Design the suction chuck that holds a glass pane while its edge is ground wet. Heights are from the deck.

The glass lies at 110 mm, flat or slightly domed. It is sealed by a soft O-ring, 110 x 5, and rests inside that on a rubber pad, 103.6 mm across, 2 mm thick, with a 14 mm hole. Vacuum of 80 kPa arrives through a vented M8 screw in the middle and must reach the ring.

The shaft's nose is 19.97 mm across, from a shoulder at 76 mm up to 94.4 mm, and 14 mm across from there to 95.5 mm, with a flat at 82 mm, 9 mm from the axis. An O-ring on its end needs a ceiling at 96 mm. The bearing housing below is 68 mm across and ends at 72 mm; grit and water must not get into it.

Grinding wheels come within 70 mm of the axis. The grip is about 8 N m. Sixty a year.

A 128 mm disc in 6061 stays 6 mm inside the wheels' limit and keeps the turning mass low. It is turned from both ends and anodised against the slurry.

The O-ring sits in a dovetail groove, 4.4 mm wide at the mouth, which holds it when a pane is lifted off. A 9 mm drop hole lets the cutter in and later a pick. The pad's recess is 1.7 mm deep, so the rubber stands 0.3 mm proud and flat glass does not touch metal. Two crossed channels under the pad lead the vacuum from the screw to the ring. Outside the ring the face falls away to 109 mm, so domed glass reaches the seal.

Underneath, a 20 mm socket fits the nose, with a sunk M6 set screw for the flat. A skirt, 74 mm inside, hangs to 60 mm: it overlaps the housing by 12 mm with a 3 mm gap, and water drips off outside.

CAD program (CadQuery, mm):

```python
"""Chuck."""

import math
import cadquery as cq

CLEAR = {4: 4.5, 5: 5.5, 6: 6.6, 8: 9}  # clearance holes
LEAD_IN = 0.5
CHUCK_D, CHUCK_TOP, CHUCK_PLATE = 128, 110, 14
SKIRT_D, SKIRT_BORE, SKIRT_LOW = 84, 74, 60
RING_D = 115
RING_DEPTH = 4
RING_MOUTH, RING_FLANK = 4.4, 60  # its groove is a dovetail, whose lips close over the cord
DROP_HOLE = 9  # the dovetail cutter goes in here, and so does a pick to change the ring
PAD_D = 104
PAD_T = 2
PAD_PROUD = 0.3
CHANNEL_W, CHANNEL_DEPTH = 3, 3.5  # two channels under the pad lead the vacuum out to the ring
CHUCK_SINK_D, CHUCK_SINK = 14, 8.5
NOSE_D = 20
NOSE_LOW = 76
NOSE_TOP = 95.5
NOSE_FLAT_Z = 82
SOCKET_FLOOR = NOSE_TOP + 0.5
SET_SINK_D, SET_SINK = 7, 18


def half_section(profile):
    """The sketch to revolve about z; the profile is (diameter, z)."""
    return cq.Workplane("XZ").polyline([(d / 2, z) for d, z in profile]).close()


C = LEAD_IN
CHUCK_UNDER = [(SKIRT_D - 2 * C, SKIRT_LOW), (SKIRT_D, SKIRT_LOW + C), (SKIRT_D, CHUCK_TOP - CHUCK_PLATE), (CHUCK_D - 2, CHUCK_TOP - CHUCK_PLATE), (CHUCK_D, CHUCK_TOP - CHUCK_PLATE + 1)]
CHUCK_LAND, RING_FLOOR = CHUCK_TOP - PAD_PROUD, CHUCK_TOP - RING_DEPTH
RING_GROOVE = RING_MOUTH + 2 * (CHUCK_LAND - RING_FLOOR) / math.tan(math.radians(RING_FLANK))  # across its floor
RING_DOVETAIL = [(RING_D - RING_GROOVE, RING_FLOOR), (RING_D + RING_GROOVE, RING_FLOOR), (RING_D + RING_MOUTH, CHUCK_LAND), (RING_D - RING_MOUTH, CHUCK_LAND)]
CHUCK_EDGE = [(RING_D + RING_MOUTH + 3, CHUCK_LAND), (CHUCK_D, CHUCK_TOP - 1)]  # falls away, so that domed glass reaches the ring
CHUCK_SOCKET = [(SKIRT_BORE + 2 * C, SKIRT_LOW), (SKIRT_BORE, SKIRT_LOW + C), (SKIRT_BORE, NOSE_LOW), (NOSE_D + 2, NOSE_LOW), (NOSE_D, NOSE_LOW + 2), (NOSE_D, SOCKET_FLOOR), (CLEAR[8], SOCKET_FLOOR)]
CHUCK_FACE = [(PAD_D, CHUCK_LAND), (PAD_D, CHUCK_TOP - PAD_T), (CHUCK_SINK_D, CHUCK_TOP - PAD_T), (CHUCK_SINK_D, CHUCK_TOP - CHUCK_SINK), (CLEAR[8], CHUCK_TOP - CHUCK_SINK)]


def make_chuck():
    chuck = half_section(CHUCK_UNDER + CHUCK_EDGE[::-1] + CHUCK_FACE + CHUCK_SOCKET[::-1]).revolve(360, (0, 0, 0), (0, 1, 0))
    chuck = chuck.cut(half_section(RING_DOVETAIL).revolve(360, (0, 0, 0), (0, 1, 0)))

    top = cq.Workplane("XY", origin=(0, 0, CHUCK_TOP))
    chuck = chuck.cut(top.moveTo(RING_D / 2, 0).circle(DROP_HOLE / 2).extrude(-RING_DEPTH))
    for angle in (0, 90):
        chuck = chuck.cut(top.slot2D(RING_D + CHANNEL_W, CHANNEL_W, angle).extrude(-CHANNEL_DEPTH))

    side = cq.Workplane("YZ", origin=(SKIRT_D / 2, 0, NOSE_FLAT_Z))
    chuck = chuck.cut(side.circle(SET_SINK_D / 2).extrude(-SET_SINK))
    chuck = chuck.cut(side.circle(6 / 2).extrude(-SKIRT_D / 2))  # set screw on the shaft's flat
    return chuck


result = make_chuck()
```
